One end wall of a drive head holds a bearing block, from which a 3.5 kg sensor hangs 78 mm outside; wind adds 45 N and the drive 16 N m. Seen from outside, take x and height from the middle of the foot, depth from the inner face. The block's spigot, 63.95 mm across and 15 long, is at x -17, height 104; its M5 threads lie 29 mm sideways and 32 mm up and down from there, and its 4 mm dowel at x 22, height 104. The floor has M4 screws at x 0 and ±66, dowels at ±33, depth 5. Rails end at x ±86, height 161, with M4 threads. The skin fits round 186 x 167 mm, with M3 screws on top (x ±50, depth 5) and at the sides (heights 21 and 145, depth 10). Panel lips fill the lower corners beyond x ±74 to height 4, and 3 mm sponge cord seals the panels. Yearly: 30.

This wall is the load path from the sensor to the floor, so it is solid 6061 plate. A thickness of 15 mm supports the spigot over its full length and leaves 8 mm under the M5 heads, which are sunk 7 mm to clear the skin.

The spigot's 64 mm bore carries the weight. The dowel is 39 mm from its centre and fixes the angle; alone it would take 16 N m / 39 mm = 410 N.

The edges do the rest. Threads in foot, top and sides hold floor, cover and panels without extra brackets. The lower corners are notched to 4.5 mm height for the panel lips. A 2 mm step along each side seats the sponge cord, and the top outer edge is chamfered to clear the cover's bend.

It is milled from plate, the cover's threads are tapped in a jig, and it is anodised with seats masked.

The part in CadQuery (millimetres):

```python
"""Hub wall."""

import cadquery as cq

PITCH = {2: 0.4, 2.5: 0.45, 3: 0.5, 4: 0.7, 5: 0.8, 6: 1, 8: 1, 10: 1, 12: 1, 16: 1, 20: 1, 24: 1, 25: 1.5, 26: 1}
CLEAR = {2: 2.4, 2.5: 2.9, 3: 3.4, 4: 4.5, 5: 5.5, 6: 6.6}
HEAD_D = {2: 3.8, 2.5: 4.5, 3: 5.5, 4: 7, 5: 8.5, 6: 10}
SHEET = 2
DOWEL = 4
REAR = -112
FRONT = 78
HEAD_H = 169
ZENITH_Z = 104
MID_X = (REAR + FRONT) / 2
HEAD_L = FRONT - REAR
WALL_T, RAIL, LIP = 15, 12, 21
WALL_X = HEAD_L / 2 - SHEET
WALL_H = HEAD_H - SHEET
EDGE = 12
WALL_SCREWS = (-66, 0, 66)
WALL_DOWELS = (-33, 33)
TOP_SCREWS = (-50, 50)
PANEL_EDGE, PANEL_HEIGHTS = 7, (21, 145)
CORD_STEP = 2
CORD_BEVEL = 3.5
LIP_NOTCH = 4.5
RAIL_SCREW = (-1, 0)
RAIL_ENDS = [(s * (WALL_X - RAIL / 2 + RAIL_SCREW[0]), WALL_H - RAIL / 2) for s in (-1, 1)]
BLOCK_SCREWS, BLOCK_DOWEL = [(x, y) for x in (-32, 32) for y in (-29, 29)], [(0, -39)]
HUB_OD = 64


def drill(body, face, points, d, depth):
    return body.copyWorkplane(face).pushPoints(points).hole(d, depth)


def tap(body, face, points, m, depth):
    """A blind thread, drilled three pitches deeper."""
    body = drill(body, face, points, m, depth)
    return drill(body, face, points, m - PITCH[m], depth + 3 * PITCH[m])


def counterbore(body, face, points, m, sink):
    return body.copyWorkplane(face).pushPoints(points).cboreHole(CLEAR[m], HEAD_D[m] + 1, sink)


WALL_LINE = WALL_T + SHEET - EDGE
PANEL_LINE = WALL_T + SHEET - PANEL_EDGE

OUTER = cq.Workplane("XY", origin=(0, 0, WALL_T))
INNER = cq.Workplane("YX")
BOTTOM = cq.Workplane("XZ")
TOP = cq.Workplane("ZX", origin=(0, WALL_H, 0))
RIGHT = cq.Workplane("YZ", origin=(WALL_X, 0, 0))
LEFT = cq.Workplane("ZY", origin=(-WALL_X, 0, 0))


def wall_blank():
    """An end plate of the head, lying on its inner face, y upward; notched for the panels' lips"""
    notch_x = WALL_X - LIP + 1
    half = [(notch_x - 2, 0), (notch_x, LIP_NOTCH), (WALL_X, LIP_NOTCH), (WALL_X, WALL_H - CORD_BEVEL), (WALL_X - CORD_BEVEL, WALL_H)]
    wall = (
        cq.Workplane("XY")
        .polyline(half + [(-x, y) for x, y in half[::-1]])
        .close()
        .extrude(WALL_T)
        .edges("|Z")
        .filter(lambda e: abs(abs(e.Center().x) - notch_x) < 0.01)
        .fillet(5)
    )
    wall = wall.faces(">Z").edges(">Y").chamfer(1.5)  # clears the cover's bend
    # steps for the cords
    wall = (
        wall.copyWorkplane(OUTER)
        .pushPoints([(s * (WALL_X - CORD_STEP / 2), WALL_H / 2) for s in (-1, 1)])
        .rect(CORD_STEP, WALL_H)
        .cutBlind(-CORD_STEP)
    )
    wall = counterbore(wall, OUTER, RAIL_ENDS, 4, 7)
    wall = tap(wall, BOTTOM, [(x, WALL_LINE) for x in WALL_SCREWS], 4, 9.5)
    wall = drill(wall, BOTTOM, [(x, WALL_LINE) for x in WALL_DOWELS], DOWEL + 0.02, 6)
    wall = tap(wall, TOP, [(WALL_LINE, x) for x in TOP_SCREWS], 3, 7)
    wall = tap(wall, RIGHT, [(y, PANEL_LINE) for y in PANEL_HEIGHTS], 3, 7)
    return tap(wall, LEFT, [(PANEL_LINE, y) for y in PANEL_HEIGHTS], 3, 7)


def about_axis(points):
    return [(MID_X - y, ZENITH_Z + x) for x, y in points]


wall = wall_blank().copyWorkplane(OUTER).pushPoints(about_axis([(0, 0)])).hole(HUB_OD)
wall = wall.faces("<Z").edges(cq.selectors.RadiusNthSelector(-1)).chamfer(0.5)
wall = counterbore(wall, OUTER, about_axis(BLOCK_SCREWS), 5, 7)
wall = drill(wall, INNER, [(y, x) for x, y in about_axis(BLOCK_DOWEL)], DOWEL + 0.02, 6)

result = wall
```
